A circuit board at the rear of a joint drive must read the angle of the output, which is at the other end, so this piece carries a magnet (3 mm diameter, 2 mm long, magnetised across its diameter) back from the output hub through the hollow motor shaft. The hub offers a blind 4.05 mm hole, at least 8.5 mm deep, with its floor 91 mm from the shaft's rear end; the shaft is of C45 steel and its bore is 5 mm, with a PTFE-lined steel bush of 4.05 mm bore and 6 mm outside in its last 4 mm, and the magnet's face belongs flush with the shaft's end, 1.5 mm from the board, which has its encoder chip on the side toward the magnet. The shaft spins round it at up to 3500 rpm with some grease about, the piece carries no load but its own weight, and we need 39 a year.

What matters here is the magnet's field and its centring. Ordinary steel round the magnet would short-circuit a field that runs across the diameter, so the rod is austenitic 304 stainless. That alone isn't enough, as the brief's bush and the shaft are ordinary steel and end flush with the magnet. The chip is about 1 mm thick and stands between board and magnet, so it senses some 1 mm from the magnet's face. There a neodymium magnet of this size gives 1.2 T / 4 x (3 / 3.35 - 1 / 1.80) = 0.10 T, or 100 mT, in the open. Steel with a bore of 4.05 mm leaves at best 1 - (3 / 4.05)² = 45 % of it, so by estimate about 40 mT, and encoder chips commonly ask for 30 mT or more. That is too little to spare, so we ask the shaft's designer for a PTFE-lined bush with a bronze back instead of a steel one, of the same size: 4.05 mm bore, 6 mm outside, 4 mm long. It moves the nearest steel out to 6 mm diameter, which leaves at best 1 - (3 / 6)² = 75 %, or about 75 mT, and the rod fits it unchanged. This too is an estimate, so the field is to be measured on the first drive.

Ground 4 mm rod already has the diameter that the bush and the hub's hole want: 0.05 mm of play in the bush, and the same room for adhesive in the hub. It clears the spinning shaft by 0.5 mm all round. The only work is to face it to 91 mm and drill one end on the lathe. That pocket, 3.05 mm across and 2 mm deep, centres the magnet and sets it flush, with 0.475 mm of wall around it.

The part in CadQuery (millimetres):

```python
"""Encoder rod. A pocket in its end centres the magnet."""

import cadquery as cq

BOND = 0.05
OUTPUT_MAGNET = (3, 2)
ROD_D = 4
ROD_L = 91

pocket, deep = OUTPUT_MAGNET[0] + BOND, OUTPUT_MAGNET[1]
rod = (
    cq.Workplane("XY")
    .circle(ROD_D / 2)
    .extrude(ROD_L)
    .cut(cq.Workplane("XY").circle(pocket / 2).extrude(deep))
)

result = rod
```
